A track's tension wheel is pushed out by a spring, and the spring by an M20 adjusting bolt. We need the fixed piece that this bolt screws through and pushes against.

Datum: the bolt's axis, midway between the frame's two side plates.

- Inner faces of the side plates: 152 mm to each side. Each plate has a window on the side of the bolt's head, from 85 mm below the axis to 55 mm above; its edge is 11 mm from the middle of this piece's thickness. On the spring's side the next window is 52 mm away.
- Underside of a steel cross box: 68.9 mm above the axis, flat over the area in question.
- All three are structural steel and can be welded to.
- Thrust along the bolt: up to 13 kN in driving, 16.4 kN when a stone compresses the spring fully.
- The bolt is turned to set the belt, then locked with a nut against this piece.
- Seawater and grit; painted with the frame.
- Quantity: eight a year.

A plain plate can fill the space and be welded on three sides, so I need no bracket. It is 304 mm wide, to meet both side plates, and rises 68.9 mm to the box. Below the axis it runs on 70 mm, which puts the bolt close to mid-height. At the side plates the fillets go on the spring's side only, since the windows leave just 1.5 mm on the other. With 6 mm legs over the plate's 139 mm of height, each takes its half of the thrust, 8.2 kN, at about 14 MPa.

Thickness comes from bending. As a simple beam over 304 mm, 16.4 kN gives 1.25 kN m. With the bolt hole taken out, a 19.05 mm plate then sees about 170 MPa, and the weld along the top lowers that. S355 carries it.

The same thickness gives the M20 thread nearly one diameter of length, so no welded nut is needed. The plate is laser-cut, and the thread is drilled and tapped after welding so that heat doesn't pull it out of line.

The model, in build123d:

```python
"""Abutment."""

import math
from collections import namedtuple
from build123d import *

PLATE_19 = 19.05
Section = namedtuple("Section", "w h wall r")
WIDE_BOX = Section(76.2, 152.4, 6.35, 12.7)
Thread = namedtuple("Thread", "d pitch core")
M20 = Thread(20, 2.5, 17.5)
DRIVE_Z = 716
WHEEL_Z = 326 - DRIVE_Z
SHORT_BARREL = 255
LONG_BARREL = 289
BUSH_LIP = 7
END_PLAY = 1
SHORT_AXLE, LONG_AXLE = (barrel + 2 * BUSH_LIP + END_PLAY for barrel in (SHORT_BARREL, LONG_BARREL))
CROSS_BOX_Z = -283
ABUTMENT_EDGE = 70
Z = Vector(0, 0, 1)
Drilling = namedtuple("Drilling", "at along d depth thread length reamed sunk", defaults=(None, 0, 0, 0))  # length: of the thread, or of the part that is reamed to a size; sunk: the mouth's chamfer


def frame(origin, z, x=None):
    """The place of a piece whose own z, and x, point these ways."""
    return Plane(origin=origin, z_dir=z, x_dir=x).location


def tapped(at, along, thread, wall):
    """A hole that is tapped right through a wall."""
    return Drilling(at, along, thread.core, wall + 4 * thread.pitch, thread, wall + 2 * thread.pitch)


def tapped_plate(spots, thread, thickness):
    return [tapped((x, y, thickness / 2), -Z, thread, thickness) for x, y in spots]


def half_section(*points):
    """The sketch that a turned piece is revolved from: (radius, z) round its outline."""
    with BuildSketch(Plane.XZ) as sketch:
        with BuildLine():
            Polyline(*points, close=True)
        make_face()
    return sketch.sketch


def drill(holes):
    """Cuts these holes, with their drill points, from the piece that is being built."""
    for kind in dict.fromkeys(hole[2:] for hole in holes):
        d, depth, thread, length, reamed, sunk = kind
        wide = thread.d if thread else reamed
        mouth = [(wide / 2, 0), (wide / 2, length), (d / 2, length)] if wide else [(d / 2 + sunk, 0), (d / 2, sunk)] if sunk else [(d / 2, 0)]
        with BuildPart(mode=Mode.PRIVATE) as cutter:
            revolve(half_section((0, 0), *mouth, (d / 2, depth), (0, depth + d / 2 / math.tan(math.radians(59)))), Axis.Z)
        add([frame(hole.at, hole.along) * cutter.part for hole in holes if hole[2:] == kind], mode=Mode.SUBTRACT)


def mid(thickness):
    """The sketch plane of a plate that lies evenly about z = 0."""
    return Plane.XY.offset(-thickness / 2)


ABUTMENT_HOLES = tapped_plate([(0, 0)], M20, PLATE_19)

with BuildPart() as plate:
    with BuildSketch(mid(PLATE_19)):
        with Locations((0, -ABUTMENT_EDGE)):
            Rectangle(LONG_AXLE, ABUTMENT_EDGE + CROSS_BOX_Z - WIDE_BOX.w / 2 - WHEEL_Z, align=(Align.CENTER, Align.MIN))
    extrude(amount=PLATE_19)
    drill(ABUTMENT_HOLES)

result = plate.part
```
